- Closes the rear of a toy aircraft's battery bay. The owner opens it by hand, without tools, at every battery change.
- Datum: the middle of the hinge axis; x along it, y forward into the bay, z up.
- Hinge: 1.4 mm pins from both sides, reaching in to x ±13.1.
- Doorway: 35.8 wide, up to z 21.9.
- Cell: 34 wide, z 2.5 to 12.5, its rear face at y 1.25. In a hard knock it pushes rearward with about 6 N, which must not open the door.
- The bay's roof has its top at z 15.4. A bar of it lies across y −0.85 to 1.15; in front of that is an opening 11 x 3.2, centred on x −9.
- Circuit pins hang down to z 22.
- Must swing 120° and stop against the belly, whose underside is at z 0.9.
- 100,000 a year.

No tool and no loose parts: I mould the latch in one with the door, in ABS.

It is a hairpin spring 10 mm wide with legs 1.4 mm thick. The upper leg hangs on the door, runs forward over the roof and turns back; the lower leg carries two barbs. They drop 0.8 mm behind the roof's bar with square faces, so the cell's push only presses them harder against it. Their front faces slope at 30°, so the door clicks shut.

The lower leg comes out through a window as a hooked tab for a fingertip. Folding the spring back gives it length to bend in a short bay; I estimate 4 N to lift it. A frame outside and a rib inside stiffen the door where the spring is rooted.

The door is 35.3 mm wide and turns on a knuckle of 1.9 mm radius. A heel below the axis meets the belly at 120°.

CAD program (FreeCAD, mm):

```python
"""Battery door."""

import math
import FreeCAD as App
import Part
from FreeCAD import Vector

WALL = 1
BOSS_DRAFT = 0.6
SMALL_CLEAR = 1.6
BAY_MOUTH = -25.3
BAY_ROOF = -9.5
KEEL_Z = -24
DOORWAY_W, DOORWAY_TOP = 35.8, -3
HINGE_Z = -24.9
KNUCKLE_R = 1.9
HINGE_Y = BAY_MOUTH - 0.05 - WALL + KNUCKLE_R
DOOR_OPEN = 120
LATCH_X, LATCH_W, LATCH_T, LATCH_GAP, LATCH_STROKE = -9, 10, 1.4, 1.1, 2.1
LATCH_BEND_Y = -15.5
LATCH_BAR = 2
BARB, BARB_W, BARB_RAMP, BARB_PLAY = 0.8, 2.4, 30, 0.2
TAB_OUT, TAB_HOOK = 3.4, 1.6
LATCH_Z = BAY_ROOF + 0.2 + LATCH_T / 2  # the middle of its lower leg


def tan(degrees):
    return math.tan(math.radians(degrees))


def block(xs, ys, zs):
    """A box between those bounds."""
    return Part.makeBox(xs[1] - xs[0], ys[1] - ys[0], zs[1] - zs[0], Vector(xs[0], ys[0], zs[0]))


def prism(xs, points, turn=None):
    """A profile of (y, z) points, extruded between those x bounds. It closes with an arc through turn, or else straight."""
    corners = [Vector(xs[0], y, z) for y, z in points]
    if turn:
        arc = Part.Arc(corners[-1], Vector(xs[0], *turn), corners[0]).toShape()
        wire = Part.Wire(Part.makePolygon(corners).Edges + [arc])
    else:
        wire = Part.makePolygon(corners + corners[:1])
    return Part.Face(wire).extrude(Vector(xs[1] - xs[0], 0, 0))


def latch_gap():
    """The room between the hairpin's legs, which widens toward the door."""
    inner, end, bend, over = WALL - KNUCKLE_R, -KNUCKLE_R - TAB_OUT, LATCH_BEND_Y - HINGE_Y, LATCH_Z - HINGE_Z + LATCH_T / 2
    half = LATCH_W / 2 + 0.3
    return prism(
        (-half, half),
        [(bend, over + LATCH_GAP), (inner, over + LATCH_STROKE), (end, over + LATCH_STROKE), (end, over - 0.15), (bend, over)],
        turn=(bend + LATCH_GAP / 2, over + LATCH_GAP / 2),
    )


def door_latch():
    """The hairpin about x = 0, in the door's frame: its upper leg hangs on the door, its lower leg carries the barbs and comes out as a tab with a hook for the fingertip."""
    inner, end, bend, catch = WALL - KNUCKLE_R, -KNUCKLE_R - TAB_OUT, LATCH_BEND_Y - HINGE_Y, BAY_MOUTH + LATCH_BAR + BARB_PLAY - HINGE_Y
    under, over = (LATCH_Z - HINGE_Z + side * LATCH_T / 2 for side in (-1, 1))
    centre, root, low = over + LATCH_GAP / 2, over + LATCH_STROKE, under - 0.1
    half = LATCH_W / 2 + 0.2
    hairpin = prism(
        (-half, half),
        [(bend, 2 * centre - under), (inner, root + LATCH_T), (inner, centre), (end, centre), (end, under), (catch, low), (bend, under)],
        turn=(bend + LATCH_GAP / 2 + LATCH_T, centre),
    ).cut(latch_gap())

    half = LATCH_W / 2 - BARB_W
    hook = prism(
        (-half, half),
        [(end, under + 0.3), (end, under - TAB_HOOK), (end + WALL, under - TAB_HOOK), (end + WALL, low - 0.08), (catch + 1, low + 0.02), (catch + 1, under + 0.3)],
    )

    tip = BAY_ROOF - HINGE_Z - BARB
    barbs = [
        prism(
            (x, x + BARB_W),
            [(catch, under + 0.1), (catch, tip), (catch + 0.6, tip), (catch + 0.6 + (under + 0.1 - tip) / tan(BARB_RAMP), under + 0.1)],
        )
        for x in (LATCH_W / 2 - BARB_W, -LATCH_W / 2)
    ]
    latch = hairpin.fuse([hook] + barbs).removeSplitter()

    # its sides taper both ways from the door
    sides = [(LATCH_W / 2 - abs(y - inner) * tan(BOSS_DRAFT), y) for y in (end - 1, inner, bend + 3)]
    outline = [Vector(x, y, 0) for x, y in sides] + [Vector(-x, y, 0) for x, y in reversed(sides)]
    taper = Part.Face(Part.makePolygon(outline + outline[:1])).extrude(Vector(0, 0, 2 * root))
    return latch.common(taper)


def make_battery_door():
    """Its hinge is the x axis."""
    width, inner, height = DOORWAY_W - 0.5, WALL - KNUCKLE_R, DOORWAY_TOP - 0.4 - HINGE_Z
    heel = (KEEL_Z - HINGE_Z - inner * math.sin(math.radians(DOOR_OPEN))) / -math.cos(math.radians(DOOR_OPEN))
    sill, lintel = LATCH_Z - HINGE_Z - LATCH_T / 2 - TAB_HOOK - 0.3, LATCH_Z - HINGE_Z + LATCH_T / 2 + LATCH_STROKE

    # a heel stops it when open
    door = prism(
        (-width / 2, width / 2),
        [
            (0, KNUCKLE_R), (inner, KNUCKLE_R + 1), (inner, height), (-KNUCKLE_R, height),
            (-KNUCKLE_R, -heel), (inner, -heel), (inner, -KNUCKLE_R - 1), (0, -KNUCKLE_R),
        ],
        turn=(KNUCKLE_R, 0),
    )

    across, proud = (LATCH_X - LATCH_W / 2 - 3, LATCH_X + LATCH_W / 2 + 3), -KNUCKLE_R - 0.6  # a frame outside and a rib inside stiffen the latch's root
    opening = (LATCH_X - LATCH_W / 2 - 1, LATCH_X + LATCH_W / 2 + 1)
    door = door.fuse([
        block(across, (proud, -KNUCKLE_R), (sill - 3, height - 0.3)),
        block(across, (inner, inner + 1.2), (lintel, height - 0.3)),
    ]).removeSplitter()
    door = door.cut(block(opening, (proud, -KNUCKLE_R), (sill - 3, lintel)))
    door = door.cut(block(opening, (-KNUCKLE_R, inner), (sill, lintel)))
    door = door.fuse(door_latch().translated(Vector(LATCH_X, 0, 0))).removeSplitter()

    radius, depth = SMALL_CLEAR / 2, 5.2
    for side in (1, -1):
        door = door.cut(Part.makeCone(radius + depth * tan(BOSS_DRAFT), radius, depth, Vector(side * width / 2, 0, 0), Vector(-side, 0, 0)))
    return door.removeSplitter()


result = make_battery_door()
Part.show(result)
```
